A locked toggle has to be let go with one finger, and this small lever does it. It rocks inside the clamp's main lever, a channel 11 mm wide inside at the rivet and 12 mm at the tail. The datum is its rivet, 2.85 mm in diameter and set in 3 mm holes. X runs toward the tail and Y away from the channel's floor.

When locked, the toggle link's hump, 5 mm wide, rests on it at about (-21, -4) and presses down with 120 N. The channel's floor is at Y = -9 there, and must stop it. The finger presses the tail toward the floor with about 80 N, and the hump must rise against some 220 N. The main lever ends at X = 67. The tail should stand proud when locked, and have about 11° of travel. 50,000 a year.

Lifting 220 N with 80 N needs a leverage of about 2.7. With the hump 21 mm ahead of the rivet, the finger must press about 58 mm behind it, so the tail runs to the end of the main lever, at 67 mm.

I press it from 1.5 mm C45 strip as a shallow channel, then pierce and harden it to 42 HRC. It is 10.3 mm wide at the rivet, so it has 0.35 mm of play each side in the main lever. The hump lands between the walls, which are 7.3 mm apart inside. The floor's flat is only 2.7 mm wide there, so the hump's two edges rest on the bends, about 0.3 mm above it.

The walls are deepest round the rivet, about 11 mm, because the bending peaks there: 220 N × 21 mm gives some 75 MPa in the walls alone. They run down to a low rim at the tail. The floor steps down behind the rivet, so that the tail can sink into the main lever when pressed.

The part in FreeCAD (millimetres):

```python
"""Release lever. The origin is the main lever's pivot; the rivet, the brief's datum, is at (91, 12.5). The axes point the same way."""

from math import hypot, sqrt
import FreeCAD as App
import Part
from FreeCAD import Vector

SIDE_PLAY = 0.35
THROUGH = 15
RELEASE_RIVET = (3, 5.5, 1.6)
RELEASE_PIVOT = (91, 12.5)
LEVER_T = 1.8
SEAT = 7.3
RELEASE_T = 1.5
RELEASE_HALF = SEAT - LEVER_T - SIDE_PLAY
RELEASE_ROWS = [
    (61, 8.1, RELEASE_HALF, 3.8, 24),
    (70, 10.1, RELEASE_HALF, 3.8, 24),
    (77, 10.8, RELEASE_HALF, 3.8, 24),
    (96, 3.5, RELEASE_HALF, 3.8, 24),
    (116, -2.3, RELEASE_HALF, 4, 24),
    (135, -2, 5.5, 4.5, 24),
    (147, -2.8, 5.5, 4.5, 24),
    (159, -4.6, 5.5, 4.5, 24),
]
RELEASE_SIDE = [(62, -9, 0), (62, 15.3, 2), (92, 17, 6), (104, 7.5, 20), (117, 2.8, 20), (141, 4.6, 40), (158, -1.5, 2), (158, -9, 0)]
RELEASE_HOLES = [(RELEASE_PIVOT, RELEASE_RIVET[0])]


def outline(corners):
    """A prism through corners, each rounded by its radius."""
    points = [Vector(x, y, -THROUGH) for x, y, _ in corners]
    prism = Part.Face(Part.makePolygon([*points, points[0]])).extrude(Vector(0, 0, 2 * THROUGH))
    for x, y, radius in corners:
        if radius:
            edges = [e for e in prism.Edges if all(hypot(v.X - x, v.Y - y) < 1e-5 for v in e.Vertexes)]
            prism = prism.makeFillet(radius, edges)
    return prism


def blend(rows, x):
    """The row at x, on smooth curves that don't overshoot the given rows."""
    k = min(max(sum(r[0] <= x for r in rows) - 1, 0), len(rows) - 2)
    rates = [[(v - u) / (b[0] - a[0]) for u, v in zip(a, b)] for a, b in zip(rows, rows[1:])]
    slopes = [rates[0], *([2 * p * q / (p + q) if p * q > 0 else 0 for p, q in zip(a, b)] for a, b in zip(rates, rates[1:])), rates[-1]]
    h = rows[k + 1][0] - rows[k][0]
    t = (x - rows[k][0]) / h
    return [a + (b - a) * t * t * (3 - 2 * t) + h * t * (1 - t) * (p * (1 - t) - q * t)
            for a, b, p, q in zip(rows[k], rows[k + 1], slopes[k], slopes[k + 1])]


def skin(rows, x, inset):
    """Back, half width, corner radius and foot of a channel's outside at x, or of the face that lies inset below it."""
    _, back, half, r, foot = blend(rows, x)
    back += inset * hypot(1, blend(rows, x + 0.5)[1] - blend(rows, x - 0.5)[1])
    return back, half - inset, r - inset, foot


def section(rows, x, thickness):
    """The closed profile of a channel across x."""
    back, half, r, foot = skin(rows, x, 0)
    in_back, in_half, in_r, _ = skin(rows, x, thickness)

    def line(a, b):
        return Part.LineSegment(Vector(x, *a), Vector(x, *b)).toShape()

    def arc(a, b, c):
        return Part.Arc(Vector(x, *a), Vector(x, *b), Vector(x, *c)).toShape()

    mid = r * (1 - sqrt(0.5))
    in_mid = in_r * (1 - sqrt(0.5))
    return Part.Wire([
        line((foot, -half), (foot, -in_half)),
        line((foot, -in_half), (in_back + in_r, -in_half)),
        arc((in_back + in_r, -in_half), (in_back + in_mid, in_mid - in_half), (in_back, in_r - in_half)),
        line((in_back, in_r - in_half), (in_back, in_half - in_r)),
        arc((in_back, in_half - in_r), (in_back + in_mid, in_half - in_mid), (in_back + in_r, in_half)),
        line((in_back + in_r, in_half), (foot, in_half)),
        line((foot, in_half), (foot, half)),
        line((foot, half), (back + r, half)),
        arc((back + r, half), (back + mid, half - mid), (back, half - r)),
        line((back, half - r), (back, r - half)),
        arc((back, r - half), (back + mid, mid - half), (back + r, -half)),
        line((back + r, -half), (foot, -half)),
    ])


def stations(rows, step=3.5):
    count = round((rows[-1][0] - rows[0][0]) / step)
    return [rows[0][0] + (rows[-1][0] - rows[0][0]) * k / count for k in range(count + 1)]


def channel(rows, thickness):
    """A pressed channel of one thickness, lofted along X."""
    return Part.makeLoft([section(rows, x, thickness) for x in stations(rows)], True, False, False, 8)


def drill(body, holes):
    for (x, y), diameter in holes:
        body = body.cut(Part.makeCylinder(diameter / 2, 2 * THROUGH, Vector(x, y, -THROUGH)))
    return body


side = outline(RELEASE_SIDE)
release = channel(RELEASE_ROWS, RELEASE_T).common(side)
release = drill(release, RELEASE_HOLES)

result = release
Part.show(result)
```
